A drive shaft runs inside a square guard tube to a sprocket under a sheet-metal hood. The hood is pushed on from behind, so its cheek has an open slot for the shaft. Something must close that slot and hold the tube's end.

Measured from the shaft's axis:
- shaft 45 mm in diameter, turning at up to 120 rpm
- guard tube 100 x 100 x 2 mm, ending square against this part
- slot 53 mm wide, from the cheek's oven-side edge to 26.5 mm past the axis
- cheek reaching 143 mm toward the oven, 100 mm away from it and 160 mm up and down; it takes M6 rivet nuts
- oven wall 146 mm away
- load: half of the tube's weight, about 45 N

Make 24 a year, for both sides of the machine.

Forty-five newtons is little, so 2 mm sheet is enough. The collar is laser-cut from S235 and welded to the end of the guard tube, which makes tube and cover one piece to fit.

Its outline follows the slot. Toward the oven it runs 143 mm, level with the cheek's edge, so the slot is covered to its mouth and 3 mm stay free to the wall. The other way it reaches 70 mm, well past the slot's end. It is 180 mm high.

A 53 mm hole leaves 4 mm all round the turning shaft. Two 6.6 mm holes, 75 mm above and below the axis, take M6 screws into the cheek's rivet nuts. With the shaft's hole alone the collar couldn't be screwed to the cheek, and nothing would hold the tube's end. There the screws are 25 mm outside the tube's walls, where a key can reach them, and still meet solid cheek. The shape is the same above and below the axis, so one flat piece serves left and right.

The part in FreeCAD (millimetres):

```python
"""Shaft guard collar. Covers the slot in the drive guard's cheek. About the shaft's axis"""

import FreeCAD as App
import Part
from FreeCAD import Vector

SHEET_T = 2
SHAFT_D = 45
COLLAR_SCREWS = 150
DRIVE_GUARD, DRIVE_GUARD_BACK = (255, 320, 243), 100  # width, height, depth; behind the shaft

near, half = DRIVE_GUARD_BACK - DRIVE_GUARD[2], COLLAR_SCREWS / 2 + 15

collar = Part.makeBox(70 - near, 2 * half, SHEET_T, Vector(near, -half, -SHEET_T / 2))
corners = [e for e in collar.Edges if e.BoundBox.ZLength > SHEET_T / 2]
collar = collar.makeFillet(4, corners)

# The shaft's hole, and two for the M6 screws into the cheek
for x, y, d in [(0, 0, SHAFT_D + 8), (0, -COLLAR_SCREWS / 2, 6.6), (0, COLLAR_SCREWS / 2, 6.6)]:
    collar = collar.cut(Part.makeCylinder(d / 2, 2 * SHEET_T, Vector(x, y, -SHEET_T)))

result = collar
Part.show(result)
```
